Design the body that holds motor, screw bearings and pivots of a brace's leg drive. Datum: where the screw's axis (z, up) crosses the pivot axis (y).

- Bearings: two, 24 mm outside, stacked from z −29 to −17. A cap clamps them from above with four M3 screws on 26.4 × 17.4 mm.
- Pivots: bushes of 6.96 mm at z 0, flanges seated at y ±18. Parts between them reach y ±12.7.
- Motor: 30 mm across, 33.8 mm behind, face down at z −25, pilot 12 mm, four M3 on 24 mm. It must move to tension a belt, and sheds about 4.5 W.
- Belt pulley below: top at z −33, and from there an 18 mm hub rises toward the bearings.
- Cover inside: half width 15.5 mm at the motor, 18.5 mm at the screw; front wall at x 17, two M3 screws at y ±12.5, z −26.5.
- Belt guard: two M3 from below, 18.2 mm behind, y ±4.9.
- Load cell's lead: 1.5 mm thick, runs up past the bearings at x 10.5, y 16.5, inside the cover.
- Load: 700 N along z, twice that in a stumble.
- 20 a year.

One milled block keeps bearing seat, motor face and pivots true to each other, and 7075 is light and carries the motor's heat.

The bearings sit in a 24 mm bore on a shoulder with a 21 mm opening, so the outer rings are clamped and the pulley's hub passes.

Two ears rise from the block to the pivots, 12 mm wide and 5 mm thick. Beside its 7 mm hole each has (12 − 7) × 5 = 25 mm², so half of 700 N gives 14 MPa, and a stumble 28 MPa; 7075-T6 yields at about 500 MPa. They follow the cover's inside, which also leaves the space between them free.

Behind the bearings the block drops to a 6 mm plate. The motor stands on it and gives its heat to it. Slots let the motor move 1 mm toward the screw to put the belt on, and 0.3 mm away to tighten it.

The part in FreeCAD (millimetres):

```python
"""Frame."""

import math
import FreeCAD as App
import Part
from FreeCAD import Vector

PITCH = {2: 0.4, 2.5: 0.45, 3: 0.5, 4: 0.7, 5: 0.8, 9: 0.6, 12: 1, 14: 1}
CLEAR = {2: 2.4, 3: 3.4, 4: 4.5}
BREAK = 0.3
BUSH_SEAT = 7
MOTOR_X = -33.8
COVER_STEP = 3
COVER_NOSE = 19
COVER_WALL = 2
STEP_FROM, STEP_TO = -14, -5
MOTOR_PILOT = 12
MOTOR_PCD = 24
SLACKEN, TIGHTEN = 1, 0.3  # the motor slides so far each way in its slots
BEARING_OUT = 24
BEARING_Z = -29
FRAME_R, FRAME_NOSE, FRAME_LOW, MOTOR_Z, FRAME_TOP, FRAME_BACK, SHOULDER_D = 15, COVER_NOSE - COVER_WALL, -31, -25, -14.4, -16.5, 21
EAR_IN, EAR_OUT, EAR_W, EAR_TOP = 13, FRAME_R + COVER_STEP, 12, 6
CAP_SCREWS = (26.4, 17.4)
COVER_SCREWS_LOW = (12.5, -26.5)
CAP_THREAD, COVER_THREAD = 7.5, 7
GUARD_POST = (-18.2, 4.9)
LEAD_WAY = (10.5, 16.5)
LEAD_GROOVE = 3


def drill_depth(d, depth):
    """How deep the full tap drill goes under a blind thread."""
    return depth + 2 * PITCH[d]


def tapped(d, depth):
    """A blind tapped hole from z = 0 down, with the tap drill's point."""
    core, end = (d - PITCH[d]) / 2, drill_depth(d, depth)
    point = core * math.tan(math.radians(20))
    thread = Part.makeCylinder(d / 2, depth, Vector(0, 0, -depth))
    drill = Part.makeCylinder(core, end, Vector(0, 0, -end))
    tip = Part.makeCone(0, core, point, Vector(0, 0, -end - point))
    return thread.multiFuse([drill, tip]).removeSplitter()


def corners(size):
    return [(i * size[0] / 2, j * size[1] / 2) for i in (-1, 1) for j in (-1, 1)]


def on_circle(diameter, count=4, start=45):
    return [(diameter / 2 * math.cos(a), diameter / 2 * math.sin(a)) for a in (math.radians(start + 360 * k / count) for k in range(count))]


def plan(radius, nose, corner):
    """Outline of cover, frame and guard: round behind the motor, and wider by a smooth step round the screw."""
    wide = radius + COVER_STEP
    middle = ((STEP_FROM + STEP_TO) / 2, radius + COVER_STEP / 2)
    # the step is two equal arcs that meet in the middle
    run, rise = (STEP_TO - STEP_FROM) / 2, COVER_STEP / 2
    bend = (run ** 2 + rise ** 2) / (2 * rise)
    half = math.atan2(rise, run)
    dx, dy = bend * math.sin(half), bend * (1 - math.cos(half))
    round_off = corner * (1 - math.sqrt(0.5))

    edges = [
        Part.Arc(Vector(MOTOR_X, radius, 0), Vector(MOTOR_X - radius, 0, 0), Vector(MOTOR_X, -radius, 0)).toShape(),
        Part.LineSegment(Vector(nose, corner - wide, 0), Vector(nose, wide - corner, 0)).toShape(),
    ]
    for side in (-1, 1):
        def at(x, y):
            return Vector(x, side * y, 0)

        edges += [
            Part.LineSegment(at(MOTOR_X, radius), at(STEP_FROM, radius)).toShape(),
            Part.Arc(at(STEP_FROM, radius), at(STEP_FROM + dx, radius + dy), at(*middle)).toShape(),
            Part.Arc(at(*middle), at(STEP_TO - dx, wide - dy), at(STEP_TO, wide)).toShape(),
            Part.LineSegment(at(STEP_TO, wide), at(nose - corner, wide)).toShape(),
            Part.Arc(at(nose - corner, wide), at(nose - round_off, wide - round_off), at(nose, wide - corner)).toShape(),
        ]
    return Part.Face(Part.Wire(Part.sortEdges(edges)[0]))


MOTOR_SCREWS = on_circle(MOTOR_PCD, start=0)


def slot(x, y, travel, width):
    """A slot along x, with its middle at (x, y)."""
    left, right, r = x - travel / 2, x + travel / 2, width / 2
    return Part.Face(Part.Wire([
        Part.LineSegment(Vector(left, y - r, 0), Vector(right, y - r, 0)).toShape(),
        Part.Arc(Vector(right, y - r, 0), Vector(right + r, y, 0), Vector(right, y + r, 0)).toShape(),
        Part.LineSegment(Vector(right, y + r, 0), Vector(left, y + r, 0)).toShape(),
        Part.Arc(Vector(left, y + r, 0), Vector(left - r, y, 0), Vector(left, y - r, 0)).toShape(),
    ]))


def motor_slots():
    """The motor slides in these to tension the belt; a straight driver reaches all four screws past belt and pulley."""
    middle = MOTOR_X + (SLACKEN - TIGHTEN) / 2
    slots = [slot(middle, 0, SLACKEN + TIGHTEN, MOTOR_PILOT + 0.2)]
    slots += [slot(middle + x, y, SLACKEN + TIGHTEN, CLEAR[3]) for x, y in MOTOR_SCREWS]
    return slots


def frame_outline():
    return plan(FRAME_R, FRAME_NOSE, 2)


part = frame_outline().translated(Vector(0, 0, FRAME_LOW)).extrude(Vector(0, 0, FRAME_TOP - FRAME_LOW))
part = part.cut(Part.makeBox(60, 60, 30, Vector(FRAME_BACK - 60, -30, MOTOR_Z)))

# ears for the calf pivot
ears = frame_outline().translated(Vector(0, 0, FRAME_TOP)).extrude(Vector(0, 0, EAR_TOP - FRAME_TOP))
ears = ears.common(Part.makeBox(EAR_W, 2 * EAR_OUT + 2, EAR_TOP - FRAME_TOP, Vector(-EAR_W / 2, -EAR_OUT - 1, FRAME_TOP)))
ears = ears.cut(Part.makeBox(EAR_W + 2, 2 * EAR_IN, EAR_TOP - FRAME_TOP + 2, Vector(-EAR_W / 2 - 1, -EAR_IN, FRAME_TOP - 1)))
part = part.fuse(ears).removeSplitter()

# bearing seat with its shoulder and lead-in
part = part.cut(Part.makeCylinder(SHOULDER_D / 2, FRAME_TOP - FRAME_LOW, Vector(0, 0, FRAME_LOW)))
part = part.cut(Part.makeCylinder(BEARING_OUT / 2, FRAME_TOP - BEARING_Z, Vector(0, 0, BEARING_Z)))
part = part.cut(Part.makeCone(BEARING_OUT / 2, BEARING_OUT / 2 + BREAK, BREAK, Vector(0, 0, FRAME_TOP - BREAK)))

for face in motor_slots():
    part = part.cut(face.translated(Vector(0, 0, FRAME_LOW)).extrude(Vector(0, 0, MOTOR_Z - FRAME_LOW)))
for side in (-1, 1):
    part = part.cut(Part.makeCylinder(1.5, MOTOR_Z - FRAME_LOW, Vector(GUARD_POST[0], side * GUARD_POST[1], FRAME_LOW)))  # M3

part = part.cut(Part.makeCylinder(LEAD_GROOVE, FRAME_TOP - FRAME_LOW, Vector(LEAD_WAY[0], EAR_OUT, FRAME_LOW)))

part = part.cut(Part.makeCylinder(BUSH_SEAT / 2, 2 * EAR_OUT, Vector(0, -EAR_OUT, 0), Vector(0, 1, 0))).removeSplitter()
rims = [e for e in part.Edges if isinstance(e.Curve, Part.Circle) and abs(e.Curve.Radius - BUSH_SEAT / 2) < 0.01 and abs(e.Curve.Center.y) > EAR_OUT - 1]
part = part.makeChamfer(BREAK, rims)

for x, y in corners(CAP_SCREWS):
    part = part.cut(tapped(3, CAP_THREAD).translated(Vector(x, y, FRAME_TOP)))
for side in (-1, 1):
    hole = tapped(3, COVER_THREAD).rotated(Vector(0, 0, 0), Vector(0, 1, 0), 90)
    part = part.cut(hole.translated(Vector(FRAME_NOSE, side * COVER_SCREWS_LOW[0], COVER_SCREWS_LOW[1])))

result = part.removeSplitter()
Part.show(result)
```
